- Leads a fan's air through a heat sink, and sends some of it up to an induction coil.
- Datum: the hob's axis and the upper face of the floor plate; y to the rear.
- Fan: 120 × 120 × 25 mm, lying on the floor, centre at y −92, blowing up. Its lead must get out at the top.
- Heat sink: front face at y −20, 118 mm wide, 45 mm high.
- Coil: centred on the axis, 190 mm across, its holder 140 mm above the floor.
- Two posts of 10 mm stand at x ±93.5, y −54.
- The floor has clearance holes for M4 at x ±71, y −140 and −40; screws come from below.
- Only air pressure and its own weight load it. The air is warm and slightly greasy.

The air has to turn from upward to rearward, so the duct is a box open at the bottom and the rear. It is 1 mm 304, cut by laser and folded.

Inside it is 124 mm wide, 2 mm more than the fan on each side. It is 54 mm high, which leaves 29 mm above the fan for the air to turn. The front is a flap folded down from the top. The open rear ends at y −22, 2 mm before the heat sink.

Five slots of 40 × 5 mm in the top, at y −50, blow at the coil. A 16 mm hole over the fan takes a grommet for its lead.

Flanges 16 mm wide run along both sides and end at x ±79, clear of the posts. A thread cut in 1 mm sheet would be weak, so four 5.4 mm holes take M4 clinch nuts, and the screws come up through the floor.

The model, in FreeCAD:

```python
"""Duct."""

import math

import FreeCAD as App
import Part
from FreeCAD import Vector

CLINCH = {3: (4.2, 6.3, 1.5), 4: (5.4, 7.9, 2)}  # self-clinching nuts: shank, body, height
SHEET = 1
VENT_W = 5
VENT_L = 40
GROMMET_HOLE = 16
FAN_Y = -92
DUCT_W, DUCT_H, DUCT_Y, DUCT_FLANGE, DUCT_SCREW_X, DUCT_SCREW_YS = 126, 55, (-158, -22), 16, 71, (-140, -40)
DUCT_VENTS = [(x, -50) for x in (-30, -15, 0, 15, 30)]  # blow on the coil
FAN_LEAD_AT = (30, FAN_Y)


def outline(points, placement):
    """A face through corners (x, y), or (x, y, radius) where they are round."""
    corners = []
    for i, p in enumerate(points):
        corner = Vector(p[0], p[1], 0)
        if len(p) < 3:
            corners.append([corner])
            continue
        before, after = points[i - 1], points[(i + 1) % len(points)]
        a = (Vector(before[0], before[1], 0) - corner).normalize()
        b = (Vector(after[0], after[1], 0) - corner).normalize()
        angle = a.getAngle(b) / 2
        reach = p[2] / math.tan(angle)
        middle = corner + (a + b).normalize() * (p[2] / math.sin(angle) - p[2])
        corners.append([corner + a * reach, middle, corner + b * reach])
    edges = []
    for i, corner in enumerate(corners):
        edges.append(Part.makeLine(corners[i - 1][-1], corner[0]))
        if len(corner) == 3:
            edges.append(Part.Arc(*corner).toShape())
    return Part.Face(Part.Wire(edges)).transformed(placement.toMatrix())


def folded(line, thick, placement):
    """The section of a wall that lies to the left of a line of points (x, y, inside radius)."""
    ways = [Vector(b[0] - a[0], b[1] - a[1], 0).normalize() for a, b in zip(line, line[1:])]
    near, far = [], []
    for point, a, b in zip(line, ways[:1] + ways, ways + ways[-1:]):
        over = Vector(-a.y - b.y, a.x + b.x, 0) * (thick / (1 + a.dot(b)))
        left = a.cross(b).z > 0
        near.append((*point[:2], *[r + thick * left for r in point[2:]]))
        far.append((point[0] + over.x, point[1] + over.y, *[r + thick * (not left) for r in point[2:]]))
    return outline(near + far[::-1], placement)


def slot(length, width, height, at):
    """An upright slot along y, its bottom centred at a point."""
    r = width / 2
    y = length / 2 - r
    wire = Part.Wire([
        Part.makeLine(Vector(r, -y, 0), Vector(r, y, 0)),
        Part.Arc(Vector(r, y, 0), Vector(0, y + r, 0), Vector(-r, y, 0)).toShape(),
        Part.makeLine(Vector(-r, y, 0), Vector(-r, -y, 0)),
        Part.Arc(Vector(-r, -y, 0), Vector(0, -y - r, 0), Vector(r, -y, 0)).toShape(),
    ])
    return Part.Face(wire).extrude(Vector(0, 0, height)).translated(at)


DUCT_SCREWS = [(s * DUCT_SCREW_X, y) for s in (-1, 1) for y in DUCT_SCREW_YS]

x, (front, rear) = DUCT_W / 2, DUCT_Y
half = [(x + DUCT_FLANGE, SHEET), (x, SHEET, SHEET), (x, DUCT_H, SHEET)]
start = front + 2 * SHEET + 1

across = App.Placement(Vector(0, rear, 0), App.Rotation(Vector(1, 0, 0), 90))
channel = folded(half + [(-p[0], *p[1:]) for p in half[::-1]], SHEET, across)
duct = channel.extrude(Vector(0, start - rear, 0))

end_x = x - 2 * SHEET - 0.5
along = App.Placement(Vector(-end_x, 0, 0), App.Rotation(Vector(1, 1, 1), 120))
end = folded([(start + 1, DUCT_H), (front, DUCT_H, SHEET), (front, 1)], SHEET, along)
duct = duct.fuse(end.extrude(Vector(2 * end_x, 0, 0))).removeSplitter()

holes = [Part.makeCylinder(CLINCH[4][0] / 2, SHEET, Vector(*at, 0)) for at in DUCT_SCREWS]
holes += [slot(VENT_L, VENT_W, SHEET, Vector(*at, DUCT_H - SHEET)) for at in DUCT_VENTS]
holes.append(Part.makeCylinder(GROMMET_HOLE / 2, SHEET, Vector(*FAN_LEAD_AT, DUCT_H - SHEET)))
duct = duct.cut(Part.makeCompound(holes))

result = duct
Part.show(result)
```
